A games table has a lift-off upper box standing on a lower one. This part trims each top corner of the lower box and is the seat for the upper one.
- Two 12 mm thick aprons meet at a right angle with their top edges level. The datum is their outer top corner. The edges may be drilled.
- The upper box's walls stand directly above the aprons. The one over the long apron is 12 mm thick and flush with its outer face. The one over the end apron is 9 mm thick, 1 mm in from its outer face, and starts 12 mm from the corner.
- A locating tongue of the upper box drops inside the corner, 0.7 mm from the aprons' inner faces. It may arrive a little to one side and must not catch.
- Screw heads on the long apron's outer face begin 13 mm below its top edge.
- Load: 210 N straight down on one corner, from a leaning child and the box's weight.
- Needed: 80,000 a year.

The part has to cap two board edges neatly and carry 210 N, so I choose an ABS moulding with 2 mm walls. Its two arms run 43 mm from the corner. If the thinner wall alone bears on its arm, 210 N on about 31 x 9 mm is 0.75 MPa, which is very little for ABS.

A lip reaches 7 mm down the outside of both aprons. It covers their joint at the top and stays 6 mm above the screw heads. Nothing hangs down inside, where the tongue passes. The inner edge of the top plate slopes back at 30 degrees, so a tongue that lands on it slides into place.

Two pegs of 3.9 mm, 8 mm long, enter 4 mm holes in the apron edges, 30 mm from the corner and 6 mm in. They place the rim while its glue sets. Outer faces and seat have 1 degree of draft.

The part in CadQuery (millimetres):

```python
"""Corner rim. Origin at the aprons' outer top corner; its arms run along -x and -y."""

import math

import cadquery as cq

BOARD = 12
WALL, DRAFT = 2, 1  # of the mouldings
RIM_ARM = 43
RIM_LIP = 7
PEG_D = 3.9
PEG_LENGTH = 8
CORNER_PEG = 30
LEAD_ANGLE = 30


def rounded_square(side, radius):
    return cq.Sketch().rect(side, side).vertices().fillet(radius)


def peg():
    return cq.Solid.makeCone(
        PEG_D / 2 - 0.1, PEG_D / 2, PEG_LENGTH, pnt=cq.Vector(0, 0, -PEG_LENGTH)
    )


def corner_seat():
    """The hollow under the rim, widest at the lip, with its corner at the origin at z = 0."""
    side = RIM_ARM + 5
    spread = RIM_LIP * math.tan(math.radians(DRAFT))
    return (
        cq.Workplane("XY", origin=(-side / 2, -side / 2, -RIM_LIP))
        .rect(side + 2 * spread, side + 2 * spread)
        .extrude(RIM_LIP, taper=DRAFT)
    )


rim_centre = (WALL - RIM_ARM) / 2
rim = (
    cq.Workplane("XY", origin=(rim_centre, rim_centre, -RIM_LIP))
    .placeSketch(rounded_square(RIM_ARM + WALL, 0.8))
    .extrude(RIM_LIP + WALL, taper=DRAFT)
    .cut(corner_seat())
)

opening = (
    cq.Workplane("XY", origin=(-BOARD - RIM_ARM, -BOARD - RIM_ARM, 0))
    .placeSketch(rounded_square(2 * RIM_ARM, 1))
    .extrude(WALL, taper=-LEAD_ANGLE)
)

pegs = (
    cq.Workplane("XY")
    .pushPoints([(-CORNER_PEG, -BOARD / 2), (-BOARD / 2, -CORNER_PEG)])
    .eachpoint(lambda loc: peg().moved(loc))
)

result = rim.cut(opening).union(pegs)
```
